- Turning disc that carries one mop pad under a floor robot and comes off by hand, without tools.
- Datum: the spindle's axis, z = 0 on the floor, pad down.
- Spindle: its end lies at z = 7, with a hexagon socket 6 mm across flats and 11 deep. A magnet's face lies in it at z = 14.
- Pad: 128 mm across, 27 mm hole, 3 mm thick, held by a ring of hook tape on top of it, 82 mm inside, 114 mm outside and 0.5 mm thick.
- Water drips from above, 31.6 mm from the axis, and has to reach the pad.
- The robot's belly is at z = 13, and the disc rises 7 mm toward it.
- A second disc turns on an axis 124 mm away.
- Torque up to 0.65 N m.
- 120,000 a year, two in each robot.

Height is the tightest limit. Pad and tape put the disc's underside at z = 3.5. At 2 mm thick its top is at 5.5, and rises to 12.5, half a millimetre under the belly. At 116 mm across, two discs stay 8 mm apart, and the pad's soft rim extends past the hard edge.

Eight slots between radii of 25 and 39 mm let the drips through as the disc turns. A hub of 27.4 mm centres the pad and ends 1 mm above the floor; six ribs stiffen it inside.

A hexagon stem, 5.9 mm across flats, enters the socket by 5.1 mm. Taken as a 5.9 mm round bar, it sees about 16 MPa at 0.65 N m. A small steel screw in its tip stops just short of the magnet, which holds the disc and lets go at a pull.

PC-ABS stays flat and tough when wet, and a two-part mould forms the disc.

CAD program (build123d, mm):

```python
"""Mop holder."""

import math
from functools import cache
from build123d import *

PLATE = 2  # the disc's thickness
DRAFT, LEAST_DRAFT = 1, 0.6  # degrees; the second on tall walls
RUN = 0.2  # play of a moulded running fit
SMALL_PILOT = 1.75
SPINDLE_L = 13.5
HEX = 6
SOCKET = 11
PAD_HOLE = 27
PAD_T = 3
HOLDER_D, HOOK_TAPE = 116, (82, 114, 0.5)
MOP_Z = 20.5


def polar(r, angle, about=(0, 0)):
    return about[0] + r * math.cos(math.radians(angle)), about[1] + r * math.sin(math.radians(angle))


def heading_of(start, end):
    return math.degrees(math.atan2(end[1] - start[1], end[0] - start[0]))


def disc(d, at=(0, 0)):
    with BuildSketch() as sketch:
        with Locations(at):
            Circle(d / 2)
    return sketch.sketch


def ring(outer, inner, at=(0, 0)):
    return disc(outer, at) - disc(inner, at)


def rect(x0, x1, y0, y1, r=0):
    with BuildSketch() as sketch:
        with Locations(((x0 + x1) / 2, (y0 + y1) / 2)):
            RectangleRounded(abs(x1 - x0), abs(y1 - y0), r) if r else Rectangle(abs(x1 - x0), abs(y1 - y0))
    return sketch.sketch


def outline(*points, r=0):
    """A closed outline. A point with a third number is reached by an arc of that radius, clockwise if positive; r rounds all corners."""
    with BuildSketch() as sketch:
        with BuildLine():
            for start, end in zip(points, points[1:] + points[:1]):
                RadiusArc(start[:2], end[:2], end[2]) if len(end) == 3 else Line(start[:2], end)
        make_face()
        if r:
            fillet(sketch.vertices(), r)
    return sketch.sketch


def rib(start, end, t):
    return Location(start, heading_of(start, end)) * rect(0, math.dist(start, end), -t / 2, t / 2)


def sector(r0, r1, start, end):
    return ring(2 * r1, 2 * r0) & outline((0, 0), polar(2 * r1, start), polar(2 * r1, (start + end) / 2), polar(2 * r1, end))


def hexagon(across):
    return outline(*[polar(across / math.sqrt(3), 60 * k) for k in range(6)])


def lean(depth, draft=LEAST_DRAFT):
    """How far a wall comes in over a depth."""
    return depth * math.tan(math.radians(draft))


def drafted(sketches, z0, z1, draft=DRAFT):
    """The extrusions of sketches from z0 to z1, narrowing by their draft."""
    out = []
    for face in (face for sketch in (sketches if isinstance(sketches, list) else [sketches]) for face in sketch.faces()):
        solid = Solid.extrude(face.moved(Location((0, 0, z0))), (0, 0, z1 - z0))
        walls = [wall for wall in solid.faces() if abs(wall.normal_at().Z) < 0.5]
        out.append(solid.draft(walls, Plane((0, 0, z0), z_dir=(0, 0, z1 - z0)), draft) if draft else solid)
    return out


def pad(sketches, z0, z1, draft=DRAFT):
    add(drafted(sketches, z0, z1, draft))


def pocket(sketches, z0, z1, draft=DRAFT):
    add(drafted(sketches, z0, z1, draft), mode=Mode.SUBTRACT)


def holes(points, d, z0, z1, draft=0):
    pocket([disc(d, at) for at in points], z0, z1, draft)


def pilots(points, d, mouth, end):
    """Cored holes for tapping screws; their draft brings them to d where the thread grips."""
    holes(points, d + 0.1, mouth, end, LEAST_DRAFT)


def feature(solid, mode):
    """Adds or cuts a solid at each active location."""
    return solid if mode == Mode.PRIVATE else add(solid, mode=mode)


def turned(*profile, mode=Mode.ADD):
    """A profile (r, z) revolved about z."""
    return feature(revolve(Plane.XZ * outline(*profile), Axis.Z, mode=Mode.PRIVATE), mode)


def hex_stem(z0, length):
    """The hexagon that enters a spindle's socket, with a lead-in."""
    pad(hexagon(HEX - RUN / 2), z0, z0 + length - 0.8, LEAST_DRAFT)
    pad(hexagon(HEX - RUN / 2 - 2 * lean(length - 0.8)), z0 + length - 0.8, z0 + length, 15)


HOLDER_Z = PAD_T + HOOK_TAPE[2]
MOP_SPINDLE_Z = MOP_Z - SPINDLE_L
MAGNET_H = 4
KEEPER_Z = MOP_SPINDLE_Z + SOCKET - MAGNET_H - 1.9  # a screw in the stem holds on to the magnet in the spindle


@cache
def make_mop_holder():
    r, boss, top = HOLDER_D / 2, PAD_HOLE / 2 + 0.2, HOLDER_Z + PLATE
    with BuildPart() as holder:
        turned((0, 1), (boss - 0.6, 1), (boss, 1.6), (boss, HOLDER_Z), (r, HOLDER_Z), (r, top - 1), (r - 1, top, -1), (boss - 2, top), (boss - 2.1, 3), (4.3, 3), (4.2, MOP_SPINDLE_Z), (0, MOP_SPINDLE_Z))
        pocket([sector(25, 39, 45 * k + 5, 45 * k + 40) for k in range(8)], HOLDER_Z, top, 0)  # let the water through to the pad
        pad([rib(polar(4, 60 * k), polar(boss - 1.5, 60 * k), 1.2) for k in range(6)], 2.5, top)
        hex_stem(MOP_SPINDLE_Z, KEEPER_Z - MOP_SPINDLE_Z)
        pilots([(0, 0)], SMALL_PILOT, KEEPER_Z, 3)
    return holder.part


result = make_mop_holder()
```
